- Ties three equal cranks of an orbital shaker together and carries its platform round a circle of 5 mm radius, at up to 500 rpm (13.7 m/s²).
- Datum: rear crank pin (0,0); the other pins are at (±65,-103) mm. The cranks stand on an iron base.
- Each pin turns in a 608 bearing (22 mm outside) in a 40 mm cup. The bearing's outer ring is flush with the cup's top. Three M4 threads on a 32 mm circle, one toward the rear, fix each cup. Each cup must settle on its pin.
- A screw and 12 mm washer on each pin must be reached from above, with the cups still attached.
- Platform posts, 12 mm, with M5 threads: (±95,30) and (±95,-100).
- M4 earth stud at (94,-72); M3 clip stud at (100,-34).
- Sideways load: 101 N.
- Height free above the cups: 11.5 mm.
- 1,500 a year; 5 to 40 °C.

The plate must fit three pins at a fixed spacing, so both its growth with heat and its hole positions matter.

**Material.** I use 3 mm S235 steel, which expands nearly as the iron base does. Aluminium would outgrow the base by 12e-6 x 130 x 20 = 0.03 mm for 20 K of warming. The plate is laser cut flat and zinc plated.

**Cups.** The cup screws pass through 5 mm holes, so each cup can move 0.5 mm and settle on its pin before it is tightened.

**Pin access.** A 19 mm hole over each pin passes the 12 mm washer and its screw. The plate still covers the bearing's outer ring by 1.5 mm all round, which keeps the ring in its cup. With the three pin screws out, plate and cups lift off together.

**Weight.** Two windows of 54 x 74 mm remove 0.18 kg, or 0.18 x 13.7 = 2.5 N of turning force.

The part in build123d (millimetres):

```python
"""Drive plate. The rear crank pin, the brief's datum, is at (0, 56) here; z = 0 is the underside, which lies on the cups."""

from math import cos, radians, sin
from build123d import *

PLATE_STUD = (94, -16)
PLATE_CLAMP = (100, 22)
M4_CLEAR = 4.5
M5_CLEAR = 5.5
THROW = 5
ORBIT_Y = 26
CRANKS = [(0, 61), (-65, -42), (65, -42)]
PINS = [(x, y - THROW) for x, y in CRANKS]
CUP_CLEAR = 19
CUP_PCD = 32
PLATE_T = 3
TABLE_Y = ORBIT_Y - THROW
STANDOFFS = [(x, y) for y in (-65, 65) for x in (-95, 95)]
BELOW = (Align.CENTER, Align.CENTER, Align.MIN)
CUT = Mode.SUBTRACT


def polar(radius, angle):
    return radius * cos(radians(angle)), radius * sin(radians(angle))


def bolt_circle(diameter):
    return [polar(diameter / 2, 90 + 120 * k) for k in range(3)]


def rod(diameter, low, high, at=((0, 0),), mode=Mode.ADD):
    with Locations([(x, y, low) for x, y in at]):
        Cylinder(diameter / 2, high - low, align=BELOW, mode=mode)


def bore(diameter, low, high, at=((0, 0),)):
    rod(diameter, low, high, at, CUT)


def block(length, width, low, high, at=((0, 0),), mode=Mode.ADD, radius=0, taper=0):
    with BuildSketch(Plane.XY.offset(low)) as sketch, Locations(list(at)):
        RectangleRounded(length, width, radius) if radius else Rectangle(length, width)
    extrude(sketch.sketch, high - low, taper=taper, mode=mode)


def cup_screws():
    return [(x + u, y + v) for x, y in PINS for u, v in bolt_circle(CUP_PCD)]


with BuildPart() as plate:
    block(212, 166, 0, PLATE_T, [(0, 14)], radius=12)
    block(54, 74, 0, PLATE_T, [(-55, 19), (55, 19)], CUT, radius=12)
    bore(CUP_CLEAR, 0, PLATE_T, PINS)  # with the pin screws out, plate and cups lift off as one for a change of belt
    bore(M4_CLEAR + 0.5, 0, PLATE_T, cup_screws())  # the cups settle on their pins before they are screwed tight
    bore(M5_CLEAR, 0, PLATE_T, [(x, y + TABLE_Y) for x, y in STANDOFFS])
    bore(4, 0, PLATE_T, [PLATE_STUD])
    bore(3, 0, PLATE_T, [PLATE_CLAMP])

result = plate.part
```
